The front of a robot's camera head must be closed against dust and splashes. Take the tool flange's axis and the head body's flat rim as datum, with z forward and x toward the camera. The rim follows a 106.5 mm circle with two wings reaching x = ±101, 86 mm wide at the axis and 66 mm at x = ±94 before their corners are rounded by 11 mm; a 1.5 mm foam seal lies on it, to be squeezed to 1 mm. A 63 mm flange with an O-ring at z = 22 passes through to its tool face at z = 31, where a gripper begins. The camera looks forward at (87, 0) and lamps at (84, ±22), each behind a 15.2 x 1 mm glass at z = 8. The body has 3.2 mm holes, open from behind, at (-68, ±21) and (62, ±21); a circuit board's face lies there at z = -3. People push the head with 150 N. Yearly need: 600.

Three funnels, a sealing bore and four fixing points in one thin shell suit injection moulding, which at 600 a year spares machining each one. PC-ABS is tough enough for knocks.

- **Shell:** the wall is 2.5 mm with 1° of draft. The front ends at z = 23, 8 mm behind the tool face, clear of the gripper.
- **Flange opening:** it tapers from 63.6 to about 63.8 mm, so it releases from the mould. At the O-ring it leaves 0.35 mm round the flange, and a lead-in at the back guides the ring.
- **Recesses:** each widens from 12 mm at its glass to about 21 mm at the face. The 31° flank keeps the view open and needs no slide.
- **Fixing:** four bosses reach back past the rim to the circuit board, and so set the seal's gap. Their holes taper from 2.4 to 2.1 mm for thread-forming screws from behind, so no screw shows in front.

The model, in CadQuery:

```python
"""Head cover. Here z = 0 lies 43 mm behind the body's rim and +z points backward: the brief's z is -43 less this z.
Of the arm's joint sizes, the cover uses only SMALL_R, from which the hub's radius follows."""

import math
import cadquery as cq

LEAD_IN = 0.5
GASKET_GAP = 1
SMALL_R = 52.5  # axes 4 to 6
HEAD_SEAM = -43
HEAD_FRONT = -66
HEAD_DRAFT = 1
WING_TIP, WING_ROOT_W, WING_END, WING_END_W, WING_CORNER = 101, 43, 94, 33, 11
WING_FRONT = (-63.5, -56.5)  # at the axis and at the tips
WING_EDGE, WING_BLEND, HUB_EDGE = 5, 2, 3.5
COVER_WALL = 2.5
HEAD_BOARD_Z = -40
COVER_SCREWS = [(x, y) for x in (-68, 62) for y in (-21, 21)]
COVER_PILOT = 2.4
COVER_BOSS = 6
CAMERA_X, LAMP_X, LAMP_Y, EYE_MOUTH, EYE_BOTTOM, EYE_Z, EYE_WALL = 87, 84, 22, 21, 12, -51, 1.6
TOOL_D = 63
DOWN = cq.Vector(0, 0, -1)


def tan(a):
    return math.tan(math.radians(a))


def wing_plan(inset=0):
    """Outline of the wings at the seam."""
    plan = (
        cq.Workplane("XY", origin=(0, 0, HEAD_SEAM))
        .moveTo(WING_END, -WING_END_W)
        .threePointArc((WING_TIP, 0), (WING_END, WING_END_W))
        .lineTo(0, WING_ROOT_W)
        .lineTo(-WING_END, WING_END_W)
        .threePointArc((-WING_TIP, 0), (-WING_END, -WING_END_W))
        .lineTo(0, -WING_ROOT_W)
        .close()
        .val()
    )
    plan = plan.fillet2D(WING_CORNER, [v for v in plan.Vertices() if abs(v.X) > 1])
    plan = plan.fillet2D(WING_TIP, [v for v in plan.Vertices() if abs(v.X) < 1])  # inside the hub
    return plan.offset2D(-inset)[0] if inset else plan


def head_half(wall=0):
    """Hub and wings in front of the seam; with a wall, the room inside them."""
    middle, tip, length = (abs(z - HEAD_SEAM) - wall for z in (*WING_FRONT, HEAD_FRONT))
    hub = SMALL_R - HEAD_SEAM * tan(HEAD_DRAFT) - wall

    plan = wing_plan(wall)
    drafted = plan.offset2D(-40 * tan(HEAD_DRAFT), "intersection")[0].translate(cq.Vector(0, 0, -40))
    profile = (
        cq.Workplane("XZ", origin=(0, 60, 0))
        .moveTo(-WING_TIP - 1, HEAD_SEAM - tip)
        .threePointArc((0, HEAD_SEAM - middle), (WING_TIP + 1, HEAD_SEAM - tip))
        .lineTo(WING_TIP + 1, HEAD_SEAM + 1)
        .lineTo(-WING_TIP - 1, HEAD_SEAM + 1)
        .close()
        .extrude(120)
    )
    wings = (
        cq.Workplane(obj=cq.Solid.makeLoft([plan, drafted], True))
        .intersect(profile)
        .faces("<Z")
        .edges()
        .fillet(WING_EDGE - wall)
    )

    half = (
        cq.Workplane("YZ")
        .polyline([
            (0, HEAD_SEAM),
            (hub, HEAD_SEAM),
            (hub - length * tan(HEAD_DRAFT), HEAD_SEAM - length),
            (0, HEAD_SEAM - length),
        ])
        .close()
        .revolve(360, (0, 0, 0), (0, 1, 0))
        .edges("<Z")
        .fillet(max(HUB_EDGE - wall, 1))
        .union(wings)
    )
    if not wall:  # blend the wings into the hub
        half = (
            half.edges()
            .filter(lambda e: 30 < abs(e.Center().x) < 55 and e.Center().z < HEAD_SEAM - 0.1)
            .fillet(WING_BLEND)
        )
    return half


def eyes():
    return [(CAMERA_X, 0), (LAMP_X, LAMP_Y), (LAMP_X, -LAMP_Y)]


def eye_cone(wall=0):
    """Half section of a recess in front of the camera or an illuminator."""
    spread = (EYE_MOUTH - EYE_BOTTOM) / 2 / (EYE_Z - WING_FRONT[1] + 2)
    return [
        (0, EYE_Z),
        (EYE_BOTTOM / 2 + wall, EYE_Z),
        (EYE_BOTTOM / 2 + wall + 12 * spread, EYE_Z - 12),
        (0, EYE_Z - 12),
    ]


def recesses(wall=0):
    """The three recesses together."""
    cone = cq.Workplane("XZ").polyline(eye_cone(wall)).close().revolve(360, (0, 0, 0), (0, 1, 0))
    camera, *lamps = [cone.translate((x, y, 0)) for x, y in eyes()]
    for lamp in lamps:
        camera = camera.union(lamp)
    return camera


def cover_inside():
    """What stands inside the cover: the backs of the three recesses, and the screw bosses."""
    inside = recesses(EYE_WALL * 1.2)
    for x, y in COVER_SCREWS:
        top = cq.Vector(x, y, HEAD_BOARD_Z)
        boss = cq.Solid.makeCone(COVER_BOSS / 2, COVER_BOSS / 2 + 25 * tan(0.7), 25, top, DOWN)
        pilot = cq.Solid.makeCone(COVER_PILOT / 2, COVER_PILOT / 2 - 0.16, 17.5, top, DOWN)
        inside = inside.union(cq.Workplane(obj=boss)).cut(cq.Workplane(obj=pilot))
    return inside


def cover_room(inside):
    lead_in = cq.Solid.makeCone(
        TOOL_D / 2 + 0.3 + LEAD_IN, TOOL_D / 2 + 0.3, LEAD_IN, cq.Vector(0, 0, HEAD_FRONT + COVER_WALL), DOWN
    )  # leads the O-ring in
    return head_half(COVER_WALL).cut(inside).union(cq.Workplane(obj=lead_in))


inside = cover_inside()
behind = cq.Workplane("XY", origin=(0, 0, HEAD_SEAM - GASKET_GAP)).box(240, 140, 10, centered=(True, True, False))
tool_opening = cq.Solid.makeCone(
    TOOL_D / 2 + 0.3, TOOL_D / 2 + 0.5, COVER_WALL + 1.5, cq.Vector(0, 0, HEAD_FRONT + COVER_WALL - LEAD_IN), DOWN
)

cover = head_half().cut(cover_room(inside)).cut(behind)
bosses = inside.intersect(behind)
cover = cover.union(bosses).cut(recesses()).cut(cq.Workplane(obj=tool_opening))

result = cover
```
